The cap closes one end of an air cylinder, brings air in and houses the cushion adjuster. Its outer end face and the bore's axis are the datums.

- Room: 45 mm square, 24 mm long.
- Four screws on a 27 mm square, with heads 10 by 4.3 mm and 7.4 mm bodies, hold it to the barrel. Their heads stay below the end face.
- A spigot flange, 27 mm across and 1.5 mm thick, is trapped against the barrel. Its back has a 5 mm air hole on the axis and a ring gallery of 7 mm radius, with an O-ring on each side of it.
- One G1/8 port in a side face, with a flat 15 mm across for the fitting.
- In the same face, an M3 needle throttles air from gallery to port. It has a 4.4 mm collar, a 3 × 1 mm O-ring and a 2 to 1 mm cone; a 5 mm retainer, 1.1 mm long, keeps it in.
- 8 bar. One piece serves both ends.
- 6,000 a year.

Port and needle share one side of a short cap, and that sets the layout. The port's flat and the retainer's bore need 7.5 + 2.5 = 10 mm between centres. Along the cap there is only 8.5 mm, with the port 9 mm and the needle 17.5 mm from the end face. So the port moves 3.5 mm to one side of the centre line and the needle 2.2 mm to the other, which makes 10.2 mm. The port's thread still clears the nearest screw hole by 1.3 mm.

The body is a slice of extruded 6063 bar, 41 mm square and 22 mm long, milled from both faces and the port side. Counterbores 4.5 mm deep sink the heads by 0.2 mm.

A 2 mm hole leads from the gallery's radius to the needle's chamber, and a 1.5 mm seat leads on to the 6 mm airway. The gland is 4.5 mm, which squeezes the O-ring by 25%. The rim is staked over the retainer, so that the needle can't jack it out. The staking groove is 6.9 mm across, and as a full ring it would need 7.5 + 3.45 = 10.95 mm between centres: it would run 0.7 mm into the port's flat, where only 0.2 mm of rim is left to close. So the ring punch is interrupted over the 90° that face the port. Its groove then stays 0.7 mm clear of the flat, and the lip on the other 270° holds the retainer.

The part in FreeCAD (millimetres):

```python
"""End cap. With the rim of the needle's bore staked over the retainer, so that the needle can't jack it out."""

import math
import FreeCAD as App
import Part
from FreeCAD import Vector

M3 = (3, 0.5, 2.5)
G1_8 = (9.728, 0.907, 8.8)  # ISO 228 pipe thread
CAP_SIZE, CAP_LENGTH, CAP_CORNER, CAP_EDGE = 41, 22, 7, 0.4
SCREW_SQUARE = 27
COUNTERBORE_D, COUNTERBORE_DEPTH, SCREW_HOLE_D = 11, 4.5, 7.7
PORT_X, PORT_Z = 9, -3.5
SPOT_D, SPOT_DEPTH, PORT_CHAMFER_D = 15, 0.4, 11
PORT_THREAD, PORT_DEPTH = 9, 20.5
NEEDLE_X, NEEDLE_Z = 17.5, 2.2
AIRWAY_D, AIRWAY_DEPTH = 6, 15
BLEED_D, GALLERY_R = 2, 7  # cushion air passes here
BLEED_Y = -math.sqrt(GALLERY_R**2 - NEEDLE_Z**2)
RETAINER_D, RETAINER_DEPTH = 5, 1.6
GLAND_D, GLAND_DEPTH, GLAND_LEAD_D = 4.5, 6.7, 4.8
NEEDLE_TAP_DEPTH, CHAMBER_DEPTH = 11.5, 15
SEAT_D, SEAT_END = 1.5, 19.5
DRILL_POINT, CARBIDE_POINT = 118, 140
RETAINER_LENGTH = 1.1
STAKE_LIP, STAKE_D, STAKE_W, STAKE_DEPTH = 0.25, 6.2, 0.7, 0.3  # a ring punch, interrupted towards the port, closes the cap's rim over the retainer
FLANGE_D, FLANGE_T, PILOT_PLAY = 27, 1.5, 0.15
THREAD_LEAD = 0.3

X, Z = Vector(1, 0, 0), Vector(0, 0, 1)
OUT = Vector(0, -1, 0)  # out of the side with the port and the needle


def tan(degrees):
    return math.tan(math.radians(degrees))


def drilled(origin, normal, steps, point=None, mouth=None):
    """The room of a stepped hole that enters the plane against its normal: (diameter, depth) for each step, a drill's point, a 90 degree mouth."""
    inward = normal * -1
    pieces, top = [], 0
    if mouth:
        top = (mouth - steps[0][0]) / 2
        pieces.append(Part.makeCone(mouth / 2, steps[0][0] / 2, top, origin, inward))
    for d, depth in steps:
        pieces.append(Part.makeCylinder(d / 2, depth - top, origin + inward * top, inward))
        top = depth
    if point:
        r = steps[-1][0] / 2
        pieces.append(Part.makeCone(r, 0, r / tan(point / 2), origin + inward * top, inward))
    room = pieces[0]
    for piece in pieces[1:]:
        room = room.fuse(piece)
    return room


def corners(pitch):
    return [(a * pitch / 2, b * pitch / 2) for a, b in ((1, 1), (-1, 1), (-1, -1), (1, -1))]


def needle_mouth(depth=0):
    return Vector(NEEDLE_X, -CAP_SIZE / 2 + depth, NEEDLE_Z)


def end_cap_blank():
    """From its end face at x = 0."""
    side = -CAP_SIZE / 2
    cap = Part.makeBox(CAP_LENGTH, CAP_SIZE, CAP_SIZE, Vector(0, side, side))
    cap = cap.makeFillet(CAP_CORNER, [e for e in cap.Edges if abs(e.CenterOfMass.x - CAP_LENGTH / 2) < 1e-6 and abs(e.Length - CAP_LENGTH) < 1e-6])
    cap = cap.makeChamfer(CAP_EDGE, [e for e in cap.Edges if min(abs(e.CenterOfMass.x), abs(e.CenterOfMass.x - CAP_LENGTH)) < 1e-6])

    holes = []
    for y, z in corners(SCREW_SQUARE):
        holes.append(Part.makeCylinder(SCREW_HOLE_D / 2, CAP_LENGTH, Vector(0, y, z), X))
        holes.append(Part.makeCylinder(COUNTERBORE_D / 2, COUNTERBORE_DEPTH, Vector(0, y, z), X))
    holes.append(drilled(Vector(CAP_LENGTH, 0, 0), X, [(AIRWAY_D, AIRWAY_DEPTH)], CARBIDE_POINT))
    # pilot for the spigot's flange; its floor is the seal face
    holes.append(drilled(Vector(CAP_LENGTH, 0, 0), X, [(FLANGE_D + PILOT_PLAY, FLANGE_T)], mouth=FLANGE_D + PILOT_PLAY + 2 * THREAD_LEAD))
    # G1/8 port with its spot face
    holes.append(drilled(Vector(PORT_X, side, PORT_Z), OUT, [(SPOT_D, SPOT_DEPTH)]))
    holes.append(drilled(Vector(PORT_X, side + SPOT_DEPTH, PORT_Z), OUT, [(G1_8[0], PORT_THREAD), (G1_8[2], PORT_DEPTH - SPOT_DEPTH)], CARBIDE_POINT, PORT_CHAMFER_D))
    # the needle throttles the way from the gallery to the airway
    holes.append(drilled(needle_mouth(), OUT, [(RETAINER_D, RETAINER_DEPTH), (GLAND_D, GLAND_DEPTH), (M3[0], NEEDLE_TAP_DEPTH), (M3[2], CHAMBER_DEPTH)], DRILL_POINT))
    holes.append(drilled(needle_mouth(RETAINER_DEPTH), OUT, [(GLAND_D, 1)], mouth=GLAND_LEAD_D))  # lead-in for the O-ring
    holes.append(drilled(needle_mouth(), OUT, [(SEAT_D, SEAT_END)], DRILL_POINT))
    holes.append(drilled(Vector(CAP_LENGTH, BLEED_Y, NEEDLE_Z), X, [(BLEED_D, CAP_LENGTH - NEEDLE_X)], DRILL_POINT))
    for hole in holes:
        cap = cap.cut(hole)
    return cap.removeSplitter()


def staked(ring):
    """A ring about the needle's axis, but interrupted over the quarter that faces the port, whose flat leaves no rim to close."""
    to_port = math.degrees(math.atan2(PORT_Z - NEEDLE_Z, PORT_X - NEEDLE_X))
    quarter = Part.makeBox(STAKE_D, STAKE_D, 2 * RETAINER_DEPTH, Vector(0, 0, -RETAINER_DEPTH))
    ring = ring.cut(quarter.rotated(Vector(0, 0, 0), Z, to_port - 45))
    return ring.transformed(App.Placement(needle_mouth(), App.Rotation(X, 90)).toMatrix())


bore, sunk = RETAINER_D / 2, RETAINER_DEPTH - RETAINER_LENGTH
lip = Part.makeCylinder(bore, sunk, Vector(0, 0, -sunk)).cut(Part.makeCylinder(bore - STAKE_LIP, sunk, Vector(0, 0, -sunk)))
groove = Part.makeCone(STAKE_D / 2, (STAKE_D + STAKE_W) / 2, STAKE_DEPTH, Vector(0, 0, -STAKE_DEPTH)).cut(
    Part.makeCone(STAKE_D / 2, (STAKE_D - STAKE_W) / 2, STAKE_DEPTH, Vector(0, 0, -STAKE_DEPTH))
)

cap = end_cap_blank()
cap = cap.fuse(staked(lip)).removeSplitter()
cap = cap.cut(staked(groove))

result = cap.removeSplitter()
Part.show(result)
```
